This is the fixed lower end of a rotating surveying instrument: it sits in a tribrach and carries the vertical bearing. Heights are from its seat.

- Tribrach dish: 80.2 mm across, 4 mm deep. Three M5 studs, 7 mm long, at 120° on a 29 mm radius.
- Bearing sleeve: flange 54 mm across, seated at 22 mm; pilot 30 mm across, down to 18 mm; four M3 screws on a 23 mm radius, reaching 5 mm in.
- Slip ring, from below: flange 49.8 mm across, seated at 5 mm; three M2.5 screws on a 22 mm radius. Its parts and a fuse fill a radius of 18.9 mm up to 14 mm.
- Power socket: M9 x 0.5, 8 mm long, radial, at 10 mm, midway between two studs; its flange is 10.8 mm across.
- Felt ring: bore 76 mm, 3 mm high, from 17 to 20 mm. It wipes a turning collar of 81.9 mm bore.
- Loads: 147 N pull, 0.6 N m twist; the tribrach's lock springs hold the three studs down with 210 N in all. Outdoors.
- 2,000 a year.

Everything here is concentric, so I turn it from 6061-T6 tube. The outside is 80 mm, which leaves 0.1 mm all round in the dish. The height is 22 mm.

Inside there are three steps. A 50 mm recess, 5 mm deep, takes the slip ring's flange. A 38 mm room above it clears the fuse by a hair. At the top a 4 mm web, bored 30.08 mm, centres the sleeve. The metal between the room and the outside is 21 mm thick, enough for all the threads: M5 holes 8.5 mm deep from below, M3 holes 6.5 mm deep from above, and the socket's full 8 mm. Beside the recess it is 15 mm, which leaves a wall of 1.5 mm between the M5 threads and the recess.

A groove 2 mm deep holds the felt, so it cannot ride up as the collar turns. The socket would seal badly on a round wall, so it gets a 12 mm spot face, 0.6 mm deep. The threads are cut from both faces and the side on the mill, and the part is painted, with the seats masked.

The model, in CadQuery:

```python
"""Foot. Its seat lies at z = 44, so heights here are 44 more than those from the seat."""

import math
import cadquery as cq


def polar(radius, degrees):
    return radius * math.cos(math.radians(degrees)), radius * math.sin(math.radians(degrees))


def circle_of(radius, count, first=0):
    return [polar(radius, first + 360 * k / count) for k in range(count)]


SEAT_Z = 44  # the tribrach's dish
SCREW_FIRST = 90
STUD_R = 29
STUDS = circle_of(STUD_R, 3, SCREW_FIRST)
SOCKET_ANGLE, SOCKET_Z = 150, 54  # midway between two studs
FOOT_D, FOOT_TOP, FOOT_WEB, FOOT_ROOM, FOOT_RECESS = 80, 66, 62, 38, (50, 49)
FELT_Z = (61, 64)
FELT_BORE = 76
SLEEVE_PILOT = 30
FOOT = [
    (FOOT_RECESS[0] / 2, SEAT_Z, 0.5),
    (FOOT_D / 2, SEAT_Z, 1),
    (FOOT_D / 2, FELT_Z[0]),
    (FELT_BORE / 2, FELT_Z[0]),
    (FELT_BORE / 2, FELT_Z[1]),
    (FOOT_D / 2, FELT_Z[1]),
    (FOOT_D / 2, FOOT_TOP, 0.5),
    (SLEEVE_PILOT / 2 + 0.04, FOOT_TOP, 0.5),
    (SLEEVE_PILOT / 2 + 0.04, FOOT_WEB),
    (FOOT_ROOM / 2, FOOT_WEB),
    (FOOT_ROOM / 2, FOOT_RECESS[1]),
    (FOOT_RECESS[0] / 2, FOOT_RECESS[1]),
]
SOCKET_FACE = (12, 0.6)
STUD_THREAD = 7
SLEEVE_SCREWS = circle_of(23, 4, 15)
COLLECTOR_SCREWS = circle_of(22, 3)


def chamfered(section):
    """The corners of a turned section (r, z) or (r, z, chamfer), with the chamfers laid out."""
    points = []
    for before, here, after in zip(section[-1:] + section[:-1], section, section[1:] + section[:1]):
        for other in (before, after) if len(here) > 2 else (None,):
            share = here[2] / math.dist(here[:2], other[:2]) if other else 0
            points.append(tuple(here[k] + ((other[k] - here[k]) * share if other else 0) for k in (0, 1)))
    return points


def holes(d, depth, z, points):
    """Round holes along Z from a height; a negative depth runs down."""
    return cq.Workplane("XY", origin=(0, 0, z)).pushPoints(points).circle(d / 2).extrude(depth)


socket = cq.Workplane(cq.Plane(origin=(0, 0, SOCKET_Z), xDir=(0, 0, -1), normal=(*polar(1, SOCKET_ANGLE), 0)))

foot = (
    cq.Workplane("XZ")
    .polyline(chamfered(FOOT))
    .close()
    .revolve(360, (0, 0, 0), (0, 1, 0))
    .cut(holes(5, STUD_THREAD + 1.5, SEAT_Z, STUDS))
    .cut(holes(2.5, 6, FOOT_RECESS[1], COLLECTOR_SCREWS))
    .cut(holes(3, -6.5, FOOT_TOP, SLEEVE_SCREWS))
    .cut(socket.circle(9 / 2).extrude(FOOT_D / 2))  # M9 x 0.5
    .cut(socket.workplane(offset=FOOT_D / 2).circle(SOCKET_FACE[0] / 2).extrude(-SOCKET_FACE[1]))
)

result = foot
```
